Behind this wall sits the drone's pusher motor; ahead of it are the speed controller and the wiring. Positions are from the propeller shaft's axis.

- Fit into an oval printed seat in the tail, about 65 mm wide and 63 mm high, centred 1 mm above the axis, with a shoulder behind. The seat is 3 mm deep.
- A key in the seat, 4 mm wide, begins 31 mm above the axis.
- Carry a cross-shaped motor mount by four M3 screws on a 49 mm circle, at 45°.
- Let the motor's own four M3 countersunk screws, on a 25 mm circle at 45°, be reached from the front.
- Pass three motor leads in a grommet for a 14 mm hole, 19.5 mm above the axis.
- Let cooling air through, and water out at the bottom. The wall enters from the front, past a lug 9 mm wide on the belly, whose top is 26 mm below the axis.
- Thrust 24 N forward, torque 0.5 N m, a warm motor.
- 40 a year.

Everything here lies in one plane, so the wall is a flat laser-cut plate. Phenolic laminate, 3 mm thick, stays stiff beside a warm motor and fills the seat's depth.

A pusher's thrust drives the wall forward, off its shoulder, so the glue round the edge must hold. With about 200 mm of edge, 24 N / (200 × 3) is only 0.04 MPa. The torque puts 0.5 / (4 × 0.0245) = 5 N on each mount screw.

A 4.4 mm notch at the top takes the key, so the wall can't go in turned. Four 3.4 mm holes take the mount's screws. Four 7.5 mm holes let the motor's screws and their key pass, so the motor comes off with the wall still bonded in.

Two upright slots, 18 × 12 mm, pass air on either side of the motor's centre. A 12 mm wide notch at the bottom drains water and clears the belly lug during fitting.

The model, in CadQuery:

```python
"""Firewall: x runs across, y up and z forward. The origin lies 8 mm below the propeller shaft's axis, halfway through the plate."""

import math
import cadquery as cq

BOND = 0.2  # glue line
PLY = 3
M3_HOLE = 3.4
HULL = [(72, 47, -33, 61, 2), (170, 63, -45, 79, 2.4), (280, 73, -55, 94, 2.5), (400, 77, -61, 98, 2.5),
        (520, 75, -59, 92, 2.5), (650, 63, -48, 75, 2.4), (770, 45, -32, 53, 2.2), (885, 24, -16, 32, 2)]
THRUST_Z = (HULL[-1][2] + HULL[-1][3]) / 2
FIREWALL_Y = 828
FIREWALL_PILOT = 1.3
FIREWALL_KEY = (4, 39)
MOTOR_PCD = 25
MOUNT_PCD = 49
LEAD_HOLE_Z = 19.5
LEAD_HOLE_D = 14


def cos(angle):
    return math.cos(math.radians(angle))


def sin(angle):
    return math.sin(math.radians(angle))


def hull_ring(y, half, belly, back, fullness, inset):
    points = []
    for k in range(24):
        s, c = sin(15 * k), -cos(15 * k)
        r = (abs(s) ** fullness + abs(c) ** fullness) ** (-1 / fullness)
        points.append(cq.Vector(r * s * (half - inset), y,
                                (belly + back) / 2 + r * c * ((back - belly) / 2 - inset)))
    edge = cq.Edge.makeSpline(points, periodic=True, parameters=list(range(25)))
    return cq.Wire.assembleEdges([edge])


def hull(inset=0.0):
    """The fuselage between nose cone and spinner, drawn in by inset."""
    return cq.Solid.makeLoft([hull_ring(*row, inset) for row in HULL])


def hull_section(y, inset):
    """Points round the fuselage's section at y, laid flat: x across, y up."""
    body = hull(inset)
    start = cq.Vector(0, y, THRUST_Z)
    points = []
    for k in range(36):
        way = cq.Vector(sin(10 * k), 0, -cos(10 * k))
        inside = cq.Edge.makeLine(start, start + way * 200).intersect(body)
        reach = sum(edge.Length() for edge in inside.Edges())
        points.append((reach * way.x, THRUST_Z + reach * way.z))
    return points


wall = (
    cq.Workplane("XY")
    .spline(hull_section(FIREWALL_Y + PLY, FIREWALL_PILOT + 0.15), periodic=True, makeWire=True)
    .extrude(PLY / 2, both=True)
)

key = (
    cq.Workplane("XY")
    .moveTo(0, FIREWALL_KEY[1] - BOND + 5)
    .rect(FIREWALL_KEY[0] + 2 * BOND, 10)
    .extrude(PLY, both=True)
)

holes = (
    cq.Workplane("XY", origin=(0, THRUST_Z, 0))
    .circle(5)
    .polarArray(MOUNT_PCD / 2, 45, 360, 4)
    .circle(M3_HOLE / 2)
    # The key reaches the motor's own screws through these
    .polarArray(MOTOR_PCD / 2, 45, 360, 4)
    .circle(3.75)
    .pushPoints([(0, LEAD_HOLE_Z)])
    .circle(LEAD_HOLE_D / 2)
    .pushPoints([(22, 0), (-22, 0)])
    .slot2D(18, 12, 90)
    .extrude(PLY, both=True)
)

# Drain notch, which also clears the belly lug on the way in
notch = cq.Workplane("XY").moveTo(0, -17.5 - 5).rect(12, 10).extrude(PLY, both=True)

result = wall.cut(key).cut(holes).cut(notch)
```
